In a small hydraulic jack, two 4 mm steel balls act as check valves. Each lies in a pocket below a flat floor, and this part stops it from rising too far. Two go into each jack, so 100,000 a year.

Depths below the floor:

- a 7 mm counterbore to 1.5 mm, then an M6x0.75 thread to 6 mm
- the seated ball's centre at 6.95 mm; it should lift by 0.8 to 0.9 mm

Further needs:

- Oil flows up past the lifted ball and out through the floor, so the ball must not block its own way out.
- A plunger or piston comes down flat on the floor; nothing may stand above it.
- One pocket is reached only through an 11 mm tube, 2 mm off the tube's axis.
- A mechanic must be able to take the part out from above, to clean the seat.

It has to come out again, so it is a hollow screw. At 100,000 a year it is cold headed in C10C, pierced, slotted and thread-rolled.

The head is 6.8 mm across. At 2 mm off the axis it reaches 5.4 mm from the centre of the 11 mm tube, so it just passes straight down. It is 1 mm thick and seats at the bottom of the counterbore, which leaves its top 0.5 mm below the floor.

The shank is 3 mm long, so its tip lies 4.5 mm deep. The ball stops on the edge of the 2.4 mm through hole, with its centre at 6.1 mm, after 0.85 mm of lift. There it would plug the hole, so a slot 1.2 mm wide and 1.2 mm deep crosses the tip and carries oil round it.

The upper end of the hole is a hexagon for a 2.5 mm key, 2.2 mm deep. One passage thus serves both oil and key.

The part in OpenSCAD (millimetres):

```openscad
// Ball keeper. A hollow screw over a check ball; the slot across its tip passes oil round the lifted ball.
//
// z = 0 is the underside of the head, 1.5 mm below the floor; z points up, out of the pocket.

$fn = 96;

BREAK = 0.5;
KEEPER_M = 6;
KEEPER_L = 3;
KEEPER_D = 6.8;
KEEPER_HEAD = 1;
// for a 2.5 mm key
KEEPER_AF = 2.55;
KEEPER_SOCKET = 2.2;
KEEPER_WAY = 2.4;
KEEPER_SLOT = 1.2;

eps = 0.01;

module keeper() {
    rotate_extrude()
        polygon([
            [KEEPER_WAY / 2, -KEEPER_L],
            [KEEPER_M / 2 - BREAK, -KEEPER_L],
            [KEEPER_M / 2, -KEEPER_L + BREAK],
            [KEEPER_M / 2, 0],
            [KEEPER_D / 2, 0],
            [KEEPER_D / 2, KEEPER_HEAD],
            [KEEPER_WAY / 2, KEEPER_HEAD]
        ]);
}

module socket() {
    translate([0, 0, KEEPER_HEAD - KEEPER_SOCKET])
        cylinder(d = KEEPER_AF / cos(30), h = KEEPER_SOCKET + eps, $fn = 6);
}

module slot() {
    translate([-KEEPER_D / 2, -KEEPER_SLOT / 2, -KEEPER_L - eps])
        cube([KEEPER_D, KEEPER_SLOT, KEEPER_SLOT + eps]);
}

difference() {
    keeper();
    socket();
    slot();
}
```
